Design the removable front half of a clamp that holds an upright soldering iron by its grip. The grip is bakelite; its neck is 18 mm across and 17 long, with a wall as thin as 2 mm, between larger shoulders. The fixed half is 38 wide, ends 0.5 mm behind the neck's axis, and has two M5 threads 12 deep, 13 mm either side of that axis and level with the middle of the neck. The iron weighs 0.2 kg and must not slip or be crushed; it is taken out from the front when it is replaced, and hands often touch this part. Yearly need: 300.

Taking the iron out forwards means that the cap must come off with two screws from the front. It is a 38 x 16 block of 6061, milled, then tumbled because hands touch it, and anodised.

The 18 mm bore is cut as less than a half circle: the rear face lies 0.5 mm in front of the axis. With the fixed half that leaves a 1 mm gap, so the screws squeeze the neck before the faces meet.

The neck therefore takes the screws' whole force, and their torque must be limited. At the 5 N m usual for M5, each pulls about 5 / (0.2 x 0.005) = 5000 N; the two would put 10000 / (2 x 2 x 16) = 156 MPa on the 2 mm bakelite wall, which could crack it. Tighten each screw to 0.3 N m with a torque driver: together they then press with 600 N, or 9 MPa in the wall, and at a friction of 0.2 the two halves hold 2 x 0.2 x 600 = 240 N against the iron's 2 N.

The front stands 15 mm from the axis, which leaves 6 mm of metal in front of the bore. Counterbores 5.5 deep sink the M5 heads and end 0.5 mm short of the bore's deepest point. M5 x 20 screws then reach 10 mm into the fixed half.

The part in FreeCAD (millimetres):

```python
"""Clamp cap."""

import FreeCAD as App
import Part
from FreeCAD import Vector

ARM_T = 16
CLAMP_W = 38
CLAMP_FRONT = 15
CLAMP_GAP = 1
CLAMP_SCREWS = (-13, 13)
GRIP_D = 18
CLEAR = {3: 3.4, 4: 4.5, 5: 5.5, 6: 6.6, 8: 8.4}
COUNTERBORE = {3: (6.5, 3.3), 4: (8, 4.5), 5: (9.5, 5.5)}
UP = Vector(0, 0, 1)
BACK = Vector(0, 1, 0)


def counterbored(shape, points, way, size, depth):
    bore_d, bore_depth = COUNTERBORE[size]
    for p in points:
        shape = shape.cut(Part.makeCylinder(CLEAR[size] / 2, depth, p, way))
        shape = shape.cut(Part.makeCylinder(bore_d / 2, bore_depth, p, way))
    return shape


cap = Part.makeBox(CLAMP_W, CLAMP_FRONT - CLAMP_GAP / 2, ARM_T, Vector(-CLAMP_W / 2, -CLAMP_FRONT, 0))
cap = cap.cut(Part.makeCylinder(GRIP_D / 2, ARM_T, Vector(0, 0, 0), UP))
cap = counterbored(cap, [Vector(x, -CLAMP_FRONT, ARM_T / 2) for x in CLAMP_SCREWS], BACK, 5, CLAMP_FRONT)

result = cap
Part.show(result)
```
